- Upright at the front of a mower's guard, between its foot and the arch overhead.
- Datum: the centre of a short 30 mm square tube that comes out sideways from the foot and butts against the post. The post's axis is vertical, 15 mm beyond that tube's end.
- The arch is a 30 mm square tube. Over the post's axis its underside is 155 mm up, and it falls 13 degrees toward the front.
- A strap eye, 72 mm high and 6 mm thick, joins the front face, centred 20 mm up.
- A cap closes the lower end.
- Loads: up to 650 N upward when the machine is hoisted on an uneven sling; at the strap eye, 76 mm ahead of the post's axis, 1 kN up or down or 430 N sideways.
- Branches, rain. 1,000 a year.

Its neighbours are 30 mm square tubes, so I take the same section: the faces meet flush and the welds run straight. It is 2 mm S235 tube, sawn to length.

The strap is the hard case. Pulling straight up or down it bends the post with 1 kN × 76 mm = 76 N m, which gives 42 MPa on a section modulus of 1,810 mm³. Hoisting pulls it straight with only 3 MPa; a proof lift has to show what bending the arch adds. The 2 mm face under the eye bends as well. The pull up or down acts 61 mm ahead of it, and draws it out at one end of the eye and presses it in at the other with up to 6 × 61 N m / (72 mm)² = 71 N/mm; the sideways pull twists it. So the eye is to be proof-loaded up, down and sideways.

The lower end is square and lies 18 mm below the datum, 3 mm past the side tube, which leaves room for its weld. The upper end is sawn at 13 degrees to sit flat under the arch. Along the axis that makes 173 mm. One straight cut and one angled cut are all the work, with no holes for water to enter. The slope runs fore and aft, so the same piece serves left and right. It is coated with the guard.

The part in CadQuery (millimetres):

```python
"""Front post. Origin: on its axis at the lower end, 18 mm below the brief's datum; y forward, z up."""

import math
import cadquery as cq

TUBE_WALL = 2
GUARD_TUBE = 30
ARCH_R = 1500
ARCH_APEX = (-20, 523)
ARCH_ANGLES = (13, -16.5)
ARCH_CENTRE = (ARCH_APEX[0], ARCH_APEX[1] - ARCH_R)
POST_YS = (354, -480)
POST_BOTTOMS = (272, 332)


def polar(r, angle):
    return r * math.cos(math.radians(angle)), r * math.sin(math.radians(angle))


def on_arch(angle, depth, along=0):
    """A point (y, z) of the guard's arch: at that angle from its crown, so deep under its top, and so far on along the tangent."""
    s, c = math.sin(math.radians(angle)), math.cos(math.radians(angle))
    return ARCH_CENTRE[0] + (ARCH_R - depth) * s + along * c, ARCH_CENTRE[1] + (ARCH_R - depth) * c - along * s


def post_top(end):
    """Height of the arch's underside over the middle of the front (0) or rear (1) post."""
    y, z = on_arch(ARCH_ANGLES[end], GUARD_TUBE)
    return z - (POST_YS[end] - y) * math.tan(math.radians(ARCH_ANGLES[end]))


def box_tube(w, h, length):
    """A cold-formed steel tube."""
    outside = cq.Workplane("XY").rect(w, h).extrude(length).edges("|Z").fillet(2 * TUBE_WALL)
    bore = (
        cq.Workplane("XY")
        .rect(w - 2 * TUBE_WALL, h - 2 * TUBE_WALL)
        .extrude(length)
        .edges("|Z")
        .fillet(TUBE_WALL)
    )
    return outside.cut(bore)


POST_LS = [post_top(end) - POST_BOTTOMS[end] for end in (0, 1)]
length = POST_LS[0]
mitre = ARCH_ANGLES[0]

tube = box_tube(GUARD_TUBE, GUARD_TUBE, length + GUARD_TUBE)
waste = (
    cq.Workplane(cq.Plane(origin=(0, 0, length), xDir=(1, 0, 0), normal=(0, *polar(1, 90 - mitre))))
    .rect(2 * GUARD_TUBE, 2 * GUARD_TUBE)
    .extrude(2 * GUARD_TUBE)
)

result = tube.cut(waste)
```
